- Housing that joins a robot's wrist-bend axis to its tool-roll axis.
- Datum: crossing of the bend axis x and the roll axis z, with the tool toward +z.
- Bend joint's torque sensor: 78 mm across, seated at x = 62, entered from +x; eight M3 screws on a 69 mm circle, every 45° from 20.5°, and among them a 3 mm dowel at 31°, counted from +z toward +y; free inside 60 mm. Its inner screws, on a 32 mm circle, are driven along x from the opposite side, before the roll drive goes in.
- Roll drive: 80 mm pilot, seated at z = 30, entered from +z; eight M3 screws on a 73 mm circle, at 45°, 75°, 135°, 165°, 225°, 255°, 315° and 345°, and among them a 3 mm dowel at 270°, counted from +x toward +y; 66 mm across behind the seat, with boards down to z = −71.
- Neighbouring skins: 92 mm across at x = 68, 93 mm at z = 62.6.
- Seals: one 91 mm across is glued in at z = 60.6; the neighbour's, 88 mm across, runs on the face at x = 67.4.
- A cover closes the −z end. Its three M4 pillars stand at z = 21 on a 75 mm circle, at 60°, 180° and 300°. Its six ribs reach 4 mm past the rim, in an 86 mm bore.
- Torque up to 54 N m. 300 pieces per year.

Driver access decides the shape. The rim toward the cover is cut at 40°: beside the neck the casting runs down to about z = −55, and opposite it stops near z = 21. The sensor's inner screws lie 16 mm from the axis, so a straight driver passes under that edge. The same slant lays the boards open when the cover is off.

Two barrels meet here, so the housing is sand cast in A356 on its side, round one core with three prints, and then milled. The slanted rim is faced with the casting tilted in soft jaws. Walls are cast 4 mm thick; toward the cover, the 86 mm bore thins them to 3.6 mm at z = 21 and about 2.3 mm near z = −45. The neck keeps its 4 mm, and 54 N m in it gives under 3 MPa.

The sensor's ledge is 8.5 mm thick and the drive's 9 mm, both threaded right through. Bare ledges would leave both joints and the cover with nothing to fasten them, so the program cuts 16 M3 and three M4 threads and, in the two seats, a dowel hole each, 3.05 mm across and 4.5 mm deep, all at the brief's places. The drive ledge's back is faced at z = 21, in an 86 mm bore, to give the three pillars a true seat.

CAD program (build123d, mm):

```python
"""Wrist."""

import functools
import math
from collections import defaultdict, namedtuple
from dataclasses import dataclass
from build123d import *

SHOULDER_HEIGHT = 328
UPPER_ARM = 400
ELBOW_OFFSET = 50
FOREARM = 400
WRIST_OFFSET = 136
WALL = 4  # castings
SEAM_GAP = 0.6
RUN_OUT = 4  # a limb's body runs past its seam, and is faced to length
BASE_D = 112
BASE_H = 100
ARM_SEAM = 52  # from the arm's middle plane to the seams of axes 2 and 3
SHOULDER_D, ELBOW_D, BAND_D, WRIST_D = 120, 106, 96, 90
ROLL_SEAM = 212  # from axis 3 along the forearm to the seam of axis 4
BEND_SEAM = -68
WRIST_TOP, WRIST_SEAM, WRIST_TOP_D, WRIST_END_D = -83, 62, 89, 95
COLUMN_END = BASE_H - SHOULDER_HEIGHT
NECK_END = WRIST_OFFSET + BEND_SEAM - SEAM_GAP
WRIST_BLEND = 19
Rim = namedtuple("Rim", "points way")
WRIST_RIM = Rim(((-80, 51), (80, -85)), (0, -1))
RIM_WALL = 8.5  # the ledge under a torque sensor's rim
WRIST_MOUTH = 86  # the bore in which the wrist cover's ribs lie


def tan(degrees):
    return math.tan(math.radians(degrees))


def polar(radius, degrees):
    return radius * math.cos(math.radians(degrees)), radius * math.sin(math.radians(degrees))


def outline(points, plane=Plane.XZ):
    """A closed sketch through (u, v) or (u, v, corner radius)."""
    with BuildSketch(plane) as sketch:
        with BuildLine():
            Polyline(*[p[:2] for p in points], close=True)
        make_face()
        for u, v, radius in (p for p in points if len(p) == 3):
            fillet(sketch.vertices().sort_by_distance((u, v, 0))[0], radius)
    return sketch.sketch


def crotch(part):
    """The edges along which two barrels run into each other."""
    return [e for e in part.edges().filter_by(GeomType.BSPLINE) if min(e.bounding_box().size) > 0.01]


@functools.cache
def wrist_skin(wall=0):
    neck, end = NECK_END + RUN_OUT, WRIST_SEAM + RUN_OUT
    with BuildPart() as body:
        revolve(outline([(0, end), (wall - WRIST_END_D / 2, end), (wall - WRIST_TOP_D / 2, WRIST_TOP + wall, 5 - wall), (0, WRIST_TOP + wall)]), Axis.Z)
        revolve(outline([(0, 0), (0, 43 - wall), (neck, WRIST_D / 2 + 1 - wall), (neck, 0)]), Axis.X)
        fillet(crotch(body), WRIST_BLEND + wall)
    return body.solid()


def beyond(rim, shift=0):
    """All that lies on the cover's side of its rim."""
    near, far = ([(x + rim.way[0] * s, z + rim.way[1] * s) for x, z in rim.points] for s in (shift, 250))
    return Solid.extrude(outline(near + far[::-1], Plane.XZ.offset(200)).face(), (0, 400, 0))


SLIP = 0.04  # a pilot's play, off the shaft
SEAT_LEAD_IN = 0.6
PILOT_DEPTH = 2.5
BEARING_W = 7
SEAL_W = 4
WINDING_H = 5
REAR_PLATE_T = 8
HUB_FACE = -1
SHAFT_END = -11
TRACKS = -22
READER_RISE = 24
BOARD_RISE = 5
BOARD_T = 1.6
SEAT_DEPTH, LEDGE_T = 3, 9
SEAM_SEAL_H = 2
SEAM_LIP = 2


@dataclass(frozen=True)
class Tail:
    """What cartridges with one cable bore share."""
    name: str
    bore: float
    seat: float  # of wave generator and brake hub
    journal: float
    race: float
    bearing: int
    seal: float
    tube_seal: float
    brake_d: float
    brake_pcd: float
    hub: float
    hub_flats: float
    tail_race: float
    tail_bearing: int
    ring_seat: float
    ring_d: float
    nose: float  # the output's pilot
    post: float  # radius at which the cable guide is screwed to the output


LARGE = Tail("large", bore=15, seat=24, journal=25, race=37, bearing=6805, seal=33, tube_seal=25, brake_d=68, brake_pcd=57,
             hub=33, hub_flats=29, tail_race=23, tail_bearing=6703, ring_seat=28, ring_d=44, nose=22, post=14)
SMALL = Tail("small", bore=10, seat=18, journal=20, race=32, bearing=6804, seal=26, tube_seal=19, brake_d=46, brake_pcd=38,
             hub=26, hub_flats=23, tail_race=18, tail_bearing=6701, ring_seat=22, ring_d=36, nose=15, post=10.5)
Bolts = namedtuple("Bolts", "pcd count m")


@dataclass(frozen=True)
class Size:
    """A cartridge, named by the size of its strain wave gear."""
    gear: int
    tail: Tail
    rated: float
    peak: float
    d: float
    neck: float
    flange: float
    pilot: float
    spline_w: float
    cup_l: float
    boss: float
    roller_d: float
    roller_w: float
    roller_flange: float
    roller_kn: tuple  # dynamic and static rating
    stator: float
    stator_bore: float
    stack: float
    rotor_bore: float
    motor_nm: float
    nm_per_amp: float
    rpm: int
    drive: str
    brake: str
    brake_nm: float  # through the gear it stays under the peak
    sensor_t: float
    hub: float
    rim_bore: float
    spokes: int
    spoke_w: float
    case_bolts: Bolts
    cup_bolts: Bolts
    hub_bolts: Bolts
    rim_bolts: Bolts
    rim_pin: float = 0  # angle of the dowel between sensor and link

    amps = property(lambda s: s.motor_nm / s.nm_per_amp)
    pitch_d = property(lambda s: s.gear * 2.54)
    spline_top = property(lambda s: s.flange + s.spline_w)
    cup_top = property(lambda s: s.spline_top + s.cup_l)
    output = property(lambda s: s.cup_top + s.roller_w + 1)
    face = property(lambda s: s.output + s.sensor_t)
    sensor_d = property(lambda s: s.d - 2)
    slip = property(lambda s: 0.1 if s.d > 100 else SLIP)
    seal_z = property(lambda s: s.flange - PILOT_DEPTH - SEAL_W)
    front_bearing = property(lambda s: s.seal_z - BEARING_W)
    stack_top = property(lambda s: s.front_bearing - 1)
    stack_end = property(lambda s: s.stack_top - s.stack)
    rear_bearing = property(lambda s: s.stack_end - 4 - BEARING_W)
    back = property(lambda s: s.stack_end - WINDING_H - 1 - REAR_PLATE_T)
    brake_seat = property(lambda s: s.back + HUB_FACE)
    shaft_end = property(lambda s: s.back + SHAFT_END)
    tube_end = property(lambda s: s.back + TRACKS)
    reader = property(lambda s: s.back - READER_RISE)
    board = property(lambda s: s.reader - BOARD_T - BOARD_RISE)
    leads = property(lambda s: (s.stator + s.stator_bore) / 4 - 0.5)


S32 = Size(32, LARGE, rated=137, peak=333, d=110, neck=93, flange=8, pilot=90, spline_w=14, cup_l=24, boss=52, roller_d=78, roller_w=14, roller_flange=6, roller_kn=(18, 24.3),
           stator=85, stator_bore=63, stack=18, rotor_bore=51, motor_nm=1.9, nm_per_amp=0.15, rpm=3300, drive="Drive board", brake="large", brake_nm=2.5,
           sensor_t=10, hub=68, rim_bore=86, spokes=12, spoke_w=3.5,
           case_bolts=Bolts(102, 16, 4), cup_bolts=Bolts(40, 8, 8), hub_bolts=Bolts(56, 12, 5), rim_bolts=Bolts(97, 16, 4))
S25 = Size(25, LARGE, rated=67, peak=157, d=94, neck=77, flange=8, pilot=74, spline_w=10, cup_l=22, boss=42, roller_d=64, roller_w=13, roller_flange=7, roller_kn=(16.7, 20.9),
           stator=70, stator_bore=51, stack=18, rotor_bore=40, motor_nm=1.25, nm_per_amp=0.115, rpm=4200, drive="Drive board", brake="medium", brake_nm=1.2,
           sensor_t=10, hub=55, rim_bore=70, spokes=12, spoke_w=3,
           case_bolts=Bolts(86, 12, 4), cup_bolts=Bolts(32, 8, 6), hub_bolts=Bolts(43, 8, 5), rim_bolts=Bolts(81, 12, 4))
S17 = Size(17, SMALL, rated=24, peak=54, d=80, neck=66, flange=6, pilot=64, spline_w=6.5, cup_l=21.5, boss=31, roller_d=50, roller_w=11, roller_flange=7.5, roller_kn=(7.6, 8.9),
           stator=60, stator_bore=43, stack=10, rotor_bore=33, motor_nm=0.5, nm_per_amp=0.11, rpm=4400, drive="Wrist drive board", brake="small", brake_nm=0.5,
           sensor_t=8, hub=43, rim_bore=60, spokes=8, spoke_w=2.5,
           case_bolts=Bolts(73, 12, 3), cup_bolts=Bolts(23, 8, 4), hub_bolts=Bolts(32, 8, 4), rim_bolts=Bolts(69, 8, 3),
           rim_pin=-12)  # in the drive's own frame, from its x


def frame(at, z_dir=(0, 0, 1), x_dir=None):
    return Location(Plane(at, x_dir=x_dir, z_dir=z_dir))


FLIP = Rot(0, 180, 0)
Mount = namedtuple("Mount", "size place depth seam_d")
MOUNTS = (Mount(S25, frame((0, 0, COLUMN_END + 50), (0, 0, -1), (1, 0, 0)), 50, BASE_D),
          Mount(S32, frame((ARM_SEAM + 3.5, 0, 0), (-1, 0, 0), (0, 0, -1)), 3.5, SHOULDER_D),
          Mount(S25, frame((ARM_SEAM + 3.5, ELBOW_OFFSET, UPPER_ARM), (-1, 0, 0), (0, 0, 1)), 3.5, ELBOW_D),
          Mount(S17, frame((0, -ELBOW_OFFSET, ROLL_SEAM - 54), (0, 0, 1), (1, 0, 0)), 54, BAND_D),
          Mount(S17, frame((BEND_SEAM + 48, 0, 0), (-1, 0, 0), (0, 0, 1)), 48, WRIST_D + 2),
          Mount(S17, frame((0, 0, WRIST_SEAM - 32), (0, 0, 1), (-1, 0, 0)), 32, WRIST_END_D))
WRIST_MOUTH_END = MOUNTS[5].place.position.Z - LEDGE_T
OFFSETS = (Pos(0, 0, SHOULDER_HEIGHT), Pos(), Pos(0, ELBOW_OFFSET, UPPER_ARM), Pos(0, -ELBOW_OFFSET, FOREARM), Pos(-WRIST_OFFSET, 0, 0), Pos())
SENSOR_SEATS = [(step if k < 2 else step.inverse()) * m.place * Pos(0, 0, m.size.face) for k, (step, m) in enumerate(zip(OFFSETS, MOUNTS))]
PITCH = {2: 0.4, 3: 0.5, 4: 0.7, 5: 0.8, 6: 1, 8: 1.25, 10: 1.5, 12: 1.75, 16: 1.5, 20: 1.5}
# kind: drill, tap or ream. A thread is drawn as a plain hole of its outer diameter.
Bore = namedtuple("Bore", "kind d depth through head sink cone fine", defaults=(True, 0, 0, 0, 0))
HOLES = defaultdict(dict)  # piece: {(mouth, direction): Bore}
DOWEL_HOLE = Bore("ream", 3.05, 4.5, False)
PILLAR_PCD, PILLAR_ANGLES = 75, (60, 180, 300)  # they carry the cover
# In the bend sensor's seat, at angles from +z toward +y
for angles, bore in (([20.5 + 45 * k for k in range(8)], Bore("tap", 3, RIM_WALL)), ([31], DOWEL_HOLE)):
    for angle in angles:
        z, y = polar(S17.rim_bolts.pcd / 2, angle)
        HOLES["Wrist"][(SENSOR_SEATS[4].position.X, y, z), (-1, 0, 0)] = bore
# In the roll drive's seat, at angles from +x toward +y
for pcd, angles, bore in ((S17.case_bolts.pcd, (45, 75, 135, 165, 225, 255, 315, 345), Bore("tap", 3, LEDGE_T)), (S17.case_bolts.pcd, (270,), DOWEL_HOLE),
                          (PILLAR_PCD, PILLAR_ANGLES, Bore("tap", 4, LEDGE_T))):
    for angle in angles:
        HOLES["Wrist"][(*polar(pcd / 2, angle), MOUNTS[5].place.position.Z), (0, 0, -1)] = bore


def pitch_of(bore):
    return bore.fine or PITCH[bore.d]


def tap_drill_depth(bore):
    return bore.depth + 2 * pitch_of(bore)


@functools.cache
def hole_cutter(bore):
    r, lead = bore.d / 2, -0.5
    points = [(0, lead), (r, lead)]
    if bore.sink:
        points = [(0, lead), (bore.head / 2, lead), (bore.head / 2, bore.sink), (r, bore.sink)]
    if bore.cone:
        points = [(0, lead), (bore.cone / 2 - lead, lead), (r, bore.cone / 2 - r)]
    end = bore.depth + 0.3 * bore.through
    points.append((r, end))
    if bore.kind == "tap" and not bore.through:
        core = r - pitch_of(bore) / 2
        points += [(core, end), (core, tap_drill_depth(bore))]
        end = tap_drill_depth(bore) + core * tan(20)
    if bore.kind == "drill" and not bore.through:
        end += r * tan(31)
    return Solid.revolve(outline(points + [(0, end)]).face(), 360, Axis.Z)


def drill(piece):
    """Cuts the piece's screw and pin holes into the part that is being built."""
    if HOLES[piece]:
        add([frame(*where) * hole_cutter(bore) for where, bore in HOLES[piece].items()], mode=Mode.SUBTRACT)


def disc(d, z0, z1, bore=0):
    return Solid.revolve(outline([(bore / 2, z0), (d / 2, z0), (d / 2, z1), (bore / 2, z1)]).face(), 360, Axis.Z)


CAST_STOCK = 2


def ledge(mount, stock=0):
    """The cast ring on which a cartridge is seated, with the stock on its back."""
    return mount.place * disc(mount.seam_d + 4, -LEDGE_T - stock, SEAT_DEPTH if mount.depth > 10 else mount.depth + 1, mount.size.neck + 1 - 2 * CAST_STOCK)


def cartridge_seat(mount):
    """Diameter and floor of the bores at a seam: seal rebate, pilot, and the way through the ledge."""
    return (mount.seam_d - 2 * SEAM_LIP, mount.depth + SEAM_GAP - SEAM_SEAL_H), (mount.size.d, 0), (mount.size.neck + 1, -LEDGE_T - 0.5)


def seat_mouth(mount):
    """How far the pilot's bore reaches over the seat."""
    return min(SEAT_DEPTH, cartridge_seat(mount)[0][1])


def lead_in(at, d):
    """The chamfer at the mouth of a bore, which opens along the z of at."""
    return at * Pos(0, 0, -SEAT_LEAD_IN - 0.2) * Solid.make_cone(d / 2 - 0.2, d / 2 + SEAT_LEAD_IN + 0.2, SEAT_LEAD_IN + 0.4)


def bore_cartridge_seat(mount):
    add(mount.place * disc(mount.seam_d + 20, mount.depth, mount.depth + 10), mode=Mode.SUBTRACT)
    for d, floor in cartridge_seat(mount):
        add(mount.place * disc(d, floor, mount.depth + 1), mode=Mode.SUBTRACT)
    add(lead_in(mount.place * Pos(0, 0, seat_mouth(mount)), mount.size.d), mode=Mode.SUBTRACT)


def sensor_ledge(axis, d):
    return SENSOR_SEATS[axis] * disc(d, -SEAT_DEPTH, RIM_WALL, MOUNTS[axis].size.rim_bore - 2 * CAST_STOCK)


def bore_sensor_seat(axis):
    size = MOUNTS[axis].size
    add(SENSOR_SEATS[axis] * disc(size.sensor_d, -SEAT_DEPTH - 0.5, 0), mode=Mode.SUBTRACT)
    add(SENSOR_SEATS[axis] * disc(size.rim_bore, -1, RIM_WALL + 0.5), mode=Mode.SUBTRACT)
    add(lead_in(SENSOR_SEATS[axis] * Pos(0, 0, -SEAT_DEPTH) * FLIP, size.sensor_d), mode=Mode.SUBTRACT)


@functools.cache
def wrist_room():
    with BuildPart() as room:
        add(wrist_skin(WALL))
        add([ledge(MOUNTS[5], CAST_STOCK), sensor_ledge(4, WRIST_D + 20)], mode=Mode.SUBTRACT)
    return room.solid()


with BuildPart() as wrist:
    add(wrist_skin())
    add(wrist_room(), mode=Mode.SUBTRACT)
    add(beyond(WRIST_RIM), mode=Mode.SUBTRACT)
    split(bisect_by=Plane.YZ.offset(NECK_END), keep=Keep.BOTTOM)
    add(disc(WRIST_MOUTH, WRIST_TOP, WRIST_MOUTH_END), mode=Mode.SUBTRACT)
    bore_cartridge_seat(MOUNTS[5])
    bore_sensor_seat(4)
    drill("Wrist")

result = wrist.part
```
